- One of a pair that carries a patient carriage on a lift, through a slot in the column's skin.
- Datum: midway between the two lift guide blocks; forward and up are positive.
- Lift blocks on the inner face at (0, ±110): M5, 32 apart fore and aft, 36 in height.
- Lift nut's bracket: M8 at (62, -99) and (82, -99).
- Carriage guide blocks on the outer face at (160, 31) and (160, 124): M4, 26 x 26. They need 6 mm stop pins at (140, 31) and (180, 124).
- Spring shelf: M6 at 207, 225 and 243 forward, 10 up. Lock bush: 22 diameter at (225, 30).
- Cable fittings: M4 at (68, 10.4), (100, 11) and (113, 11).
- Slot: 7.8 wide, 122 to 124 forward. Only what lies between -68 and +72 may pass it.
- Load: 0.8 kN, with 335 N m at the slot.
- 120 a year; left and right should be interchangeable.

The slot sets the thickness and the guides set the accuracy. At 5.5 mm the blade has 1.15 mm of air on each side.

The neck through the slot is 67 high. Its section modulus is 5.5 x 67² / 6 = 4,115 mm³, so 335 N m gives 81 MPa. A cable fitting's thread just behind the slot raises that to about 100, which still suits S355.

The blade is laser-cut from 6 mm plate and then ground on both faces. The lift blocks sit on one face and the carriage blocks on the other, so an uneven plate would make the two carriage guides bind.

Screws pass through clearance holes, so the guides can be aligned. The pins' holes are reamed to a press fit, since the pins take the push of the carriage blocks. The lock bush has a reamed seat. A window between the lift blocks saves weight. Every hole is in both blades, so one piece serves left and right.

The model, in CadQuery:

```python
"""Blade. x runs to the rear and y up; the brief's datum lies at (640, 945). The float is the patient carriage."""

import cadquery as cq

CLEAR = {3: 3.4, 4: 4.5, 5: 5.5, 6: 6.6, 8: 9, 10: 11}
TIGHT = 0.02


def both(half):
    return -half, half


def plate(thickness, *corners):
    """A flat plate on z = 0 through (u, v, radius) corners; the third number rounds that corner."""
    body = cq.Workplane("XY").polyline([c[:2] for c in corners]).close().extrude(thickness)
    for u, v, radius in corners:
        body = body.edges(cq.selectors.NearestToPointSelector((u, v, thickness / 2))).fillet(radius)
    return body


CLIP_SCREW = 13
LIFT = (-485, 145)  # the lift's travel, down and up from the height drawn
SPINE_X = (590, 690)
RAIL_X = sum(SPINE_X) / 2
GUIDE_20 = {"width": 44, "along": 36, "across": 32}  # profile rail, size 20
GUIDE_15 = {"width": 34, "along": 26, "across": 26}  # profile rail, size 15
BLOCK_Z = (835, 1055)
BLADE_T = 5.5
SUPPORT_HEIGHT = 28
SCREW_X = SPINE_X[0] - SUPPORT_HEIGHT
SCREW_TOP = 1027
BUFFER_T = 10
NUT_BODY = 41
NUT_Z = SCREW_TOP - BUFFER_T - LIFT[1] - NUT_BODY  # the face of the ball nut's flange
BRACKET_H = 30
BRACKET_SCREWS = [(SCREW_X + dx, NUT_Z + BRACKET_H / 2) for dx in (-4, 16)]


def block_pattern(guide, x, zs):
    return [(x + dx, z + dz) for z in zs for dx in both(guide["across"] / 2) for dz in both(guide["along"] / 2)]


FLOAT_RAIL_X, FLOAT_BLOCK_Z = 480, (976, 1069)
SPRING_X, SHELF_Z = 415, (947, 963)
SHELF_SCREWS = [(SPRING_X + dx, sum(SHELF_Z) / 2) for dx in (-18, 0, 18)]
NOSE_X, NOSE_Z, BLADE_NECK = 385, (948, 1100), 1015  # the neck passes through the column's slot
CORE_D = 3.6
DUCT_ROOM = (CORE_D + 0.4, 3 * CORE_D + 0.4)
DUCT_SCREWS = [(x, NOSE_Z[0] + 8) for x in (527, 540)]
BLADE_CLIP = (572, NOSE_Z[0] - DUCT_ROOM[1] / 2)
SHEAR_PIN = 6
FLOAT_LOCK = (SPRING_X, 975)  # the float's lock goes into a hardened bush in the right blade
LOCK_BUSH_D = 22
FLOAT_TILT = (1, -1)  # the patient's weight pushes the lower float block back and the upper one forward, 3.2 kN each
BLOCK_PINS = [(FLOAT_RAIL_X + way * (GUIDE_15["width"] + SHEAR_PIN) / 2, z) for way, z in zip(FLOAT_TILT, FLOAT_BLOCK_Z)]
BLADE_OUTLINE = [(NOSE_X, NOSE_Z[0], 3), (548, NOSE_Z[0], 3), (548, NUT_Z - 4, 4), (598, NUT_Z - 4, 12), (612, BLOCK_Z[0] - 30, 6), (666, BLOCK_Z[0] - 30, 6),
                 (666, BLOCK_Z[1] + 30, 6), (612, BLOCK_Z[1] + 30, 10), (530, BLADE_NECK, 10), (503, BLADE_NECK, 6), (503, NOSE_Z[1], 4), (455, NOSE_Z[1], 8), (NOSE_X, 975, 8)]
BLADE_WINDOW = [(592, 950, 12), (615, 890, 12), (640, 880, 10), (640, 1010, 12), (592, 1010, 20)]


def make_blade():
    return (
        plate(BLADE_T, *BLADE_OUTLINE)
        .cut(plate(BLADE_T, *BLADE_WINDOW))
        .faces(">Z").workplane(origin=(0, 0, BLADE_T))
        .pushPoints(block_pattern(GUIDE_20, RAIL_X, BLOCK_Z)).hole(CLEAR[5])
        .pushPoints(BRACKET_SCREWS).hole(CLEAR[8])
        .pushPoints(block_pattern(GUIDE_15, FLOAT_RAIL_X, FLOAT_BLOCK_Z)).hole(CLEAR[4])
        .pushPoints(SHELF_SCREWS).hole(CLEAR[6])
        .pushPoints(BLOCK_PINS).hole(SHEAR_PIN - TIGHT)
        .pushPoints([FLOAT_LOCK]).hole(LOCK_BUSH_D)
        # threads are plain, at their major diameter
        .pushPoints([(BLADE_CLIP[0], BLADE_CLIP[1] + CLIP_SCREW), *DUCT_SCREWS]).hole(4)
    )


result = make_blade()
```
